- Seats the three-wire lead of a small servo in its case and relieves the solder joints of pull and bending.
- Measure from the outside of the case wall, along the lead; outward is positive.
- Wall: 0.95 mm thick. Its opening is 2.2 mm high and about 4.7 mm wide, narrowing to 4.5 mm. It is split between two mouldings that close on the part.
- Inside the wall there is 0.9 mm of depth and 5.4 mm of width before a fixed fork with a 3.6 mm gap.
- Lead: three 1.0 mm wires side by side.
- A 20 N pull on the lead, frequent bending, gear grease nearby, -10 to 45 °C.
- 50,000 a year.

Pull and bending act at the wall, so the part has to grip the wires there and stay put in both directions. NBR is soft enough to be squeezed and withstands grease. It is pressed in a two-part mould round a blade that leaves the slot for the wires.

The neck is 4.6 × 2.6 mm. The closing case squeezes its height by 0.4 mm onto the lead, and the slot is already 0.1 mm thinner than the wires.

That grip alone is too weak for the 20 N pull. In the neck, 1.7 mm of rubber is pressed into 1.2 mm, which puts roughly 2 MPa on 3.0 × 0.95 mm above and below the wires; with friction of 0.5 this holds about 6 N. The rest of the slot, at about 0.3 MPa, adds some 5 N. By friction, then, the part holds only about half the pull, and the wires would slip and load the solder joints. So they are glued into the slot with cyanoacrylate, which bonds NBR and PVC insulation, from the flange to the end of the shoulder, 3.15 mm long. Over the slot's 7 mm girth, 20 N shears the glue with 0.9 MPa, where such joints usually hold several. Before soldering, the wires are threaded through, coated next to the flange and drawn back by those 3.15 mm. That keeps the glue out of the nose, where the lead must bend.

Inside, a flange of 5.2 × 3.6 mm is too large for the opening and holds against a pull. At 0.8 mm thick it leaves 0.1 mm before the fork, which stops it from moving inward.

Outside come a shoulder, a 5.8 × 3.6 mm collar and a nose that tapers by 7° to 4.5 mm from the wall. The rubber thins toward the tip, to about 0.8 mm, so the lead bends gradually.

CAD program (CadQuery, mm):

```python
"""Grommet. Along z from the outside of the end wall."""

import math
import cadquery as cq

CASE_WALL = 0.95
WIRE_D = 1.0
GROMMET_NECK = (4.6, 2.6)
WIRE_GRIP = 0.1
GROMMET_FLANGE = (5.2, 3.6)
GROMMET_FLANGE_THICK = 0.8
GROMMET_SHOULDER, GROMMET_COLLAR, GROMMET_NOSE = (5.0, 2.6), (5.8, 3.6), (5.6, 2.9)  # thick enough for walls of 0.8
COLLAR_FROM, COLLAR_TO, GROMMET_END, NOSE_TAPER = 1.4, 2.8, 4.5, 7
BEAD_WIDTH, BEAD_HEIGHT = 0.4, 0.1


def slope(degrees):
    return math.tan(math.radians(degrees))


def rounded_block(size, start, end, taper=0):
    outline = cq.Sketch().rect(*size).vertices().fillet(0.6)
    return cq.Workplane("XY", origin=(0, 0, start)).placeSketch(outline).extrude(end - start, taper=taper)


flange = rounded_block(GROMMET_FLANGE, -CASE_WALL - GROMMET_FLANGE_THICK, -CASE_WALL)
neck = rounded_block(GROMMET_NECK, -CASE_WALL, 0)
shoulder = rounded_block(GROMMET_SHOULDER, 0, COLLAR_FROM)
nose = rounded_block(GROMMET_NOSE, COLLAR_TO, GROMMET_END, NOSE_TAPER).faces(">Z").edges().fillet(0.25)
collar = rounded_block(GROMMET_COLLAR, COLLAR_FROM, COLLAR_TO).faces("<Z or >Z").edges().fillet(0.25)

# the mould's seam stands as a fine bead down both narrow sides
root, tip = GROMMET_COLLAR[0] / 2 + BEAD_HEIGHT, GROMMET_NOSE[0] / 2 + BEAD_HEIGHT - (GROMMET_END - COLLAR_TO) * slope(NOSE_TAPER)
bead = (
    cq.Workplane("XZ")
    .polyline([
        (-root, COLLAR_FROM + 0.3), (root, COLLAR_FROM + 0.3), (root, COLLAR_TO - 0.3),
        (tip, GROMMET_END - 0.3), (-tip, GROMMET_END - 0.3), (-root, COLLAR_TO - 0.3),
    ])
    .close()
    .extrude(BEAD_WIDTH / 2, both=True)
)

# slot for the wires, which are glued in from the flange to the end of the shoulder
slot = cq.Workplane("XY").slot2D(3 * WIRE_D, WIRE_D - WIRE_GRIP).extrude(GROMMET_END, both=True)

result = flange.union(neck).union(shoulder).union(collar).union(nose).union(bead).cut(slot)
```
